Two vertical posts guide the sprung carrier of an AGV drive wheel; this is one of them, and 4,000 are needed a year. A recirculating ball bushing, 20 mm in bore and 80 mm long, runs along it for 15 mm. Above the bushing's highest position come an 8 mm thick rubber-like stop ring and then the mounting plate, whose socket is 20.05 mm wide and 10 mm deep with a 9 mm hole behind it. At the lowest position the bushing's lower end must meet a 3 mm washer held on the post's end. Bending reaches 43 N m at the plate's face. The air is dry and dusty.

Balls run straight on the surface, so it has to be hard and ground. Ready-made hardened 20 mm shafting has both, and only needs cutting, facing and tapping.

The length is a sum: 80 for the bushing, 15 of travel, 8 for the stop ring and 10 in the socket make 113 mm. The lower end is then flush with the bushing at full extension, so a washer screwed against it becomes the stop.

Both ends get an M8 thread 16 mm deep, drilled in the core, which stays soft under the hardened skin. The upper thread's drilling runs about 8 mm past the plate's face, where bending is highest. An 8 mm hole takes under 3 % off the section's stiffness, and 43 N m gives 56 MPa, low for this steel. Chamfers of 0.5 mm lead the post into bushing, ring and socket.

The model, in build123d:

```python
"""Guide post."""

from build123d import *

LEAD = 0.5
PITCH = {2.5: 0.45, 3: 0.5, 4: 0.7, 5: 0.8, 6: 1, 8: 1.25}
PLATE_Z = 168
POST_RECESS = 10
POST_D = 20
POST_THREAD = (8, 16)
BUSH_L = 80
BUSH_FLANGE_T = 8
BLOCK_TOP = 137
BUSH_TOP = BLOCK_TOP + BUSH_FLANGE_T
POST_Z = BUSH_TOP - BUSH_L
POST_L = PLATE_Z + POST_RECESS - POST_Z


def half_section(points, blend=0):
    """The half section through (radius, z), to be revolved about z; blend rounds the corners off the axis and the base."""
    with BuildSketch(Plane.XZ) as section:
        with BuildLine():
            Polyline(*points, close=True)
        make_face()
        if blend:
            fillet([v for v in section.vertices() if min(v.X, abs(v.Y)) > 0.01], blend)
    return section.sketch


def turned(points, blend=0):
    with BuildPart() as piece:
        revolve(half_section(points, blend), Axis.Z)
    return piece.part


def bore(steps, way=-1, lead=LEAD):
    """A stepped bore whose chamfered mouth lies at z = 0, running along z the given way."""
    r = steps[0][0] / 2
    points, last = [(0, 0), (r + lead, 0)] if lead else [(0, 0)], lead
    for d, depth in steps:
        points += [(d / 2, last), (d / 2, depth)]
        last = depth
    return turned([(x, way * z) for x, z in points + [(0, last)]])


def tapped(thread, way=-1):
    """A blind thread (size, depth), drilled 1.5 pitches deeper."""
    d, depth = thread
    return bore([(d, depth), (d - PITCH[d], depth + 1.5 * PITCH[d])], way, 0)


with BuildPart() as post:
    Cylinder(POST_D / 2, POST_L, align=(Align.CENTER, Align.CENTER, Align.MIN))
    chamfer(post.edges().filter_by(GeomType.CIRCLE), LEAD)
    add(tapped(POST_THREAD, 1), mode=Mode.SUBTRACT)
    with Locations((0, 0, POST_L)):
        add(tapped(POST_THREAD), mode=Mode.SUBTRACT)

result = post.part
```
